500,000 of these a year close a bench box of pipette tips. Positions are from the box's centre at bench level, x lengthwise, front at -y.
- Base: flange 118 x 85 mm, top at z 43, 1.5 mm thick. The lid lands on it and keeps dust out.
- Hinge pins: 3 mm across, at y 46.2, z 41.5, centred on x ±36, with 10.6 mm free between 1.5 mm cheeks that reach up to z 43. The lid goes on from above.
- Catch: a lug at x 0, 6.5 mm wide, reaching y -48.2. Its underside is at z 38.7, with two beads 0.2 mm lower at y -46.7. Its top slopes outward from a slot at y -42.5 to -44.3, open down to z 41.5. Freeing takes 3 to 12 N.
- Tray: 114 x 81 mm up to z 44.5; 20 mm wide end tabs at z 43 reach x ±58.7 and must be held down.
- Tip mouths at z 61.5 must stay within 5 mm of a ceiling.
- Total height up to 75 mm; boxes stack.
- Tips visible; 121 °C steam, ethanol, bleach.

The catch decides the material: I want the latch moulded on, hanging from a film that bends, and polypropylene does that, is clear enough and bears the steam. The lid is injection moulded with 1.2 mm walls and 1° of draft.

The wall lands on the flange and on the tray's tabs. A skirt goes over the flange with 0.3 mm of play. The ceiling is at z 64.3, 2.8 mm above the tips.

Two open knuckles with a 3.3 mm bore have 2.5 mm mouths, which spread once over the pins. Each needs a side core.

The flap is 20 mm wide and hangs on two films, 0.35 mm thick and 1.5 mm long, either side of a window for the lug. They are moulded straight, so the shut latch pulls them along their length. Swung 55° to clear the lug, they strain 11% and yield, so the flap may later stand out a little.

The gate sits in a dimple 0.8 mm deep, which keeps its stub below the next box.

The part in CadQuery (millimetres):

```python
"""Lid."""

import cadquery as cq
from math import radians, sqrt, tan

wall = 1.2
play = 0.3
flange_l, flange_w, flange_r, flange_t = 118, 85, 3, 1.5
seat_z = 43  # the top of the flange carries tray and lid
flange_z = seat_z - flange_t
top_z, lid_draft, top_r = 65.5, 1, 1.5
rim_l, rim_w, rim_r = flange_l + 2 * (play + wall), flange_w + 2 * (play + wall), flange_r + play + wall
rim_z, rim_edge_r = 44.4, 0.8
dimple_d, dimple_floor_d, dimple_depth = 10, 8, 0.8
dimple_z = top_z - dimple_depth
pip_d, pip_h = 2.4, 0.3  # what is left of a sprue, which is clipped off inside its recess
hinge_x, hinge_y, hinge_z = 36, 46.2, flange_z
knuckle_bore = 3.3
throat_w = 2.5
knuckle_l, knuckle_r, leg_h = 10, rim_z - hinge_z, 2
cheek_t = 1.5
cheek_x = knuckle_l / 2 + play + cheek_t / 2
throat = (throat_w / 2, -sqrt(knuckle_bore**2 - throat_w**2) / 2)
lug_w = 6.5
lug_z = 38.7
nose = (-48.2, 42)
flap_w, flap_y, flap_z, flap_r, flap_lean, flap_draft = 20, -45.2, 29, 1.5, 3, 1.5
window_w, window_draft = lug_w + 1, 3
sill_t, sill_bevel_h = 0.6, 1
film_t, film_l, film_z, film_r, crook_z = 0.35, 1.5, 43.1, 0.3, 43.7  # the film runs down from film_z
film_end = film_z - film_l
flap_top = film_end - (wall - film_t)


def slope(angle):
    return tan(radians(angle))


def mirrored(points):
    """The whole outline of a shape of which the points are the right half."""
    return [*points, *[(-u, v) for u, v in reversed(points)]]


def flap_face(z):
    """y of the flap's inner face at height z."""
    return flap_y - (film_z - z) * slope(flap_lean)


def tub(plane, length, width, radius, depth, draft, edge_r, inset=0):
    """A drafted block with a rounded far edge; inset gives the room inside a wall of that thickness."""
    outline = cq.Sketch().rect(length - 2 * inset, width - 2 * inset).vertices().fillet(radius - inset)
    return (
        plane.placeSketch(outline)
        .extrude(depth - inset, taper=draft)
        .faces(">Z")
        .edges()
        .fillet(wall / 2 if inset else edge_r)
    )


def lid_form(inset=0):
    plane = cq.Workplane("XY", origin=(0, 0, seat_z))
    return tub(plane, flange_l, flange_w, flange_r, top_z - seat_z, lid_draft, top_r, inset)


def knuckle():
    """An open ring about the hinge's axis, with a flared mouth, on a bridge from the lid's rim"""
    root = rim_w / 2 - rim_edge_r - hinge_y
    leg_y = sqrt(knuckle_r**2 - leg_h**2)
    return (
        cq.Workplane("YZ")
        .moveTo(*throat)
        .lineTo(knuckle_bore / 2, -leg_h)
        .lineTo(leg_y, -leg_h)
        .threePointArc((knuckle_r, 0), (0, knuckle_r))
        .lineTo(root, knuckle_r)
        .lineTo(root, 0)
        .lineTo(-knuckle_r, 0)
        .threePointArc((-sqrt(knuckle_r**2 - leg_h**2 / 4), -leg_h / 2), (-leg_y, -leg_h))
        .lineTo(-knuckle_bore / 2, -leg_h)
        .lineTo(-throat[0], throat[1])
        .threePointArc((0, knuckle_bore / 2), throat)
        .close()
        .extrude(knuckle_l / 2, both=True)
    )


def latch_flap():
    """It hangs from two shoulders on the lid's rim, by two straight films that take the latch's pull along their length."""
    root = -rim_w / 2 + rim_edge_r
    shoulder_edge, film_foot, leading_edge = (flap_face(rim_z) - film_t, rim_z), (flap_face(film_end) - film_t, film_end), (flap_face(flap_z), flap_z)
    crook = (flap_face(crook_z), crook_z)  # top of the room between the lid's rim and the flap's films
    side = [
        (root, rim_z),
        shoulder_edge,
        film_foot,
        (flap_face(flap_top) - wall, flap_top),
        (flap_face(flap_z) - wall, flap_z),
        leading_edge,
        crook,
        (-rim_w / 2, seat_z),
        (root, seat_z),
    ]
    flap = cq.Workplane("YZ").polyline(side).close().extrude(flap_w / 2, both=True)
    for corner, radius in ((crook, film_r), (shoulder_edge, rim_edge_r), (film_foot, 2 * film_r), (leading_edge, wall / 2)):
        flap = flap.edges("|X").edges(cq.selectors.NearestToPointSelector((0, *corner))).fillet(radius)

    front = (
        cq.Workplane("XZ")
        .polyline(mirrored([(flap_w / 2, rim_z), (flap_w / 2, seat_z), (flap_w / 2 - (seat_z - flap_z) * slope(flap_draft), flap_z)]))
        .close()
        .extrude(rim_w)
        .edges("|Y")
        .edges("<Z")
        .fillet(flap_r)
    )
    window = (
        cq.Workplane("XZ")
        .polyline(mirrored([(window_w / 2 + (rim_z - lug_z) * slope(window_draft), rim_z), (window_w / 2, lug_z)]))
        .close()
        .extrude(rim_w)
    )

    # The sill is bevelled in front, so that the bead lies close before its edge
    bevel = (
        cq.Workplane("YZ")
        .polyline([(flap_face(lug_z) - sill_t, lug_z), (nose[0], lug_z), (flap_face(lug_z - sill_bevel_h) - wall, lug_z - sill_bevel_h)])
        .close()
        .extrude(window_w / 2, both=True)
    )
    return flap.intersect(front).cut(window).cut(bevel)


lid = (
    cq.Workplane("XY", origin=(0, 0, flange_z))
    .rect(rim_l, rim_w)
    .extrude(rim_z - flange_z)
    .edges("|Z")
    .fillet(rim_r)
    .faces(">Z")
    .edges()
    .fillet(rim_edge_r)
    .union(lid_form())
    .cut(lid_form(wall))
    .union(latch_flap())
)
for x in (-hinge_x, hinge_x):
    lid = lid.union(knuckle().translate((x, hinge_y, hinge_z)))

# The rim's skirt goes over the base's flange, and is notched for the hinge cheeks and eased over the lug
skirt_room = (
    cq.Workplane("XY", origin=(0, 0, flange_z))
    .rect(rim_l - 2 * wall, rim_w - 2 * wall)
    .extrude(flange_t)
    .edges("|Z")
    .fillet(rim_r - wall)
)
notches = (
    cq.Workplane("XY", origin=(0, 0, flange_z))
    .pushPoints([(x + side * cheek_x, rim_w / 2) for x in (-hinge_x, hinge_x) for side in (-1, 1)])
    .rect(cheek_t + 2 * play, 4 * wall)
    .extrude(flange_t)
)
lug_ease = cq.Workplane("XY", origin=(0, -rim_w / 2, flange_z)).box(window_w, 4 * wall, 2 * play)
lid = lid.cut(skirt_room).cut(notches).cut(lug_ease)

# Gate dimple, with the gate's pip in its middle
dimple = (
    cq.Workplane("XZ")
    .polyline([(0, top_z), (0, dimple_z), (dimple_floor_d / 2, dimple_z), (dimple_d / 2, top_z)])
    .close()
    .revolve(360, (0, 0, 0), (0, 1, 0))
)
pip = cq.Workplane("XY", origin=(0, 0, dimple_z)).circle(pip_d / 2).extrude(pip_h)
lid = lid.union(dimple.translate((0, 0, -wall))).cut(dimple).union(pip)

result = lid
```
